- Two fire hoses feed one water main at the tail of a firefighting robot. This part is the wall of the chamber where they join.
- Steel plates 19 mm thick close both ends. The rear one has two 74 mm inlets, 160 apart; the front one has a 108 mm outlet midway between them.
- Flow: 60 L/s through each inlet. Pressure: 16 bar.
- The chamber passes through an opening of 320 × 168 mm in the hull's tail plate. That plate reaches from the rear plate to 6.35 mm ahead of it.
- A small valve screws into the left side at mid-height, with a G1/2 thread and a hexagon 35 mm over its corners.
- Fresh or foul water, often left standing.
- 30 a year.

Flat walls are weak under pressure, so the chamber is kept short. At 60 mm between the thick end plates, a wall strip sees 1.6 × 60² / 12 = 480 N mm per mm, or 71 MPa in 6.35 mm. Spanning the box's full inner width of 292 mm instead, it would see over 1,600.

Sixty is also enough for the flow. Each inlet turns toward the middle through 60 × 140 mm, almost twice its own area.

A box section of 304.8 × 152.4 covers both inlets, passes the hull's opening and gives four walls from one saw cut. It is stainless 304, because standing water would rust plain steel.

The G1/2 thread is 34 mm from the rear end, which leaves 10 mm between the valve's hexagon and the tail plate. It is tapped after welding, so heat can't distort it.

The part in CadQuery (millimetres):

```python
"""Manifold box.

z = 0 is its rear end, and +z points ahead; +x is the robot's left, and +y is up.
"""

import cadquery as cq

T6 = 6.35
G_HALF = (20.96, 1.814)

MANIFOLD_W, MANIFOLD_H, MANIFOLD_L, MANIFOLD_R = 304.8, 152.4, 60, 13  # short between thick plates, for 16 bar
TAKE_OFF_Y = 34


def holes(plane, centres, d, reach=25):
    return plane.pushPoints(centres).circle(d / 2).extrude(reach, both=True)


def square_tube(width, height, wall, radius, length):
    outer = cq.Workplane("XY").rect(width, height).extrude(length).edges("|Z").fillet(radius)
    inner = (
        cq.Workplane("XY")
        .rect(width - 2 * wall, height - 2 * wall)
        .extrude(length)
        .edges("|Z")
        .fillet(radius - wall)
    )
    return outer.cut(inner)


box = square_tube(MANIFOLD_W, MANIFOLD_H, T6, MANIFOLD_R, MANIFOLD_L)
box = box.cut(holes(cq.Workplane("YZ").workplane(offset=MANIFOLD_W / 2), [(0, TAKE_OFF_Y)], G_HALF[0]))

result = box
```
